We need a stop for the ends of two linear axes on a dispensing robot, 1,200 a year. If control is lost, a carriage with 2.8 J runs into a polyurethane pad glued to the stop. The pad is 27 mm wide, 8 mm high and 12 mm thick; it gives about 4 mm, so expect 1,400 N.

The stop sits on a flat seat in line with the guide rail. Heights count from this seat. On one side, 6 mm from the rail's centre line, a shoulder rises 2.5 mm. The carriage's face begins at 13 mm. On one of the axes it ends at 20 mm; on the other it ends at 18 mm from the shoulder's side to 4 mm past the rail's centre line, and at 23 mm beyond. The frame offers two M4 threads on the centre line, 4 and 12 mm behind the pad's back; 7 mm of thread may be used. From 21 mm up there may be a cover. Glue drips and dust are possible, but no water.

The pad needs 27 mm of backing, yet the seat offers only 6 mm on the shoulder's side. So the stop has a T section: a foot 12 mm wide and a head 27 mm wide that starts 3 mm up and clears the shoulder by 0.5 mm. The head ends at 20 mm, so a pad flush with its top meets the carriage's face. Where that face ends at 18 mm, the pad's top 2 mm stay free and 5 mm of its height bear.

At 1,400 N, acting 16 mm up, the stop wants to tip over its rear edge. It is 16 mm long, which puts the front screw 12 mm and the rear one 4 mm from that edge. The front screw then takes 1,400 x 16 x 12 / (12² + 4²) = 1,680 N, or about 190 MPa in an M4.

A groove 9 mm wide and 2 mm deep along the top takes the button heads, and an M4 x 25 leaves 7 mm in the frame. I mill it from 6061-T6 bar in two set-ups and anodise it.

The model, in CadQuery:

```python
"""End stop."""

import cadquery as cq

CLEARANCE = {3: 3.4, 4: 4.5, 5: 5.5, 6: 6.6, 8: 9}
STOP_SIZE = (16, 12)
STOP_H = {"X": 18, "Y": 18, "Z": 23}
STOP_HOLES = [(4, 0), (12, 0)]
STOP_TOP, STOP_FOOT, STOP_GROOVE = {"X": 20, "Y": 20, "Z": STOP_H["Z"]}, 3, 9
BUFFER_W = {"X": 27, "Y": 27, "Z": STOP_SIZE[1]}

axis = "X"

stop = cq.Workplane("XY").box(*STOP_SIZE, STOP_H[axis], centered=(False, True, False))

if axis != "Z":  # a head backs the wide pad, above the rail's shoulder; the screws' heads lie in its groove
    head = cq.Workplane("XY", origin=(0, 0, STOP_FOOT)).box(
        STOP_SIZE[0], BUFFER_W[axis], STOP_TOP[axis] - STOP_FOOT, centered=(False, True, False)
    )
    groove = cq.Workplane("XY", origin=(0, 0, STOP_H[axis])).box(
        STOP_SIZE[0], STOP_GROOVE, STOP_TOP[axis] - STOP_H[axis], centered=(False, True, False)
    )
    stop = stop.union(head).cut(groove)

holes = cq.Workplane("XY").pushPoints(STOP_HOLES).circle(CLEARANCE[4] / 2).extrude(STOP_H[axis])

result = stop.cut(holes)
```
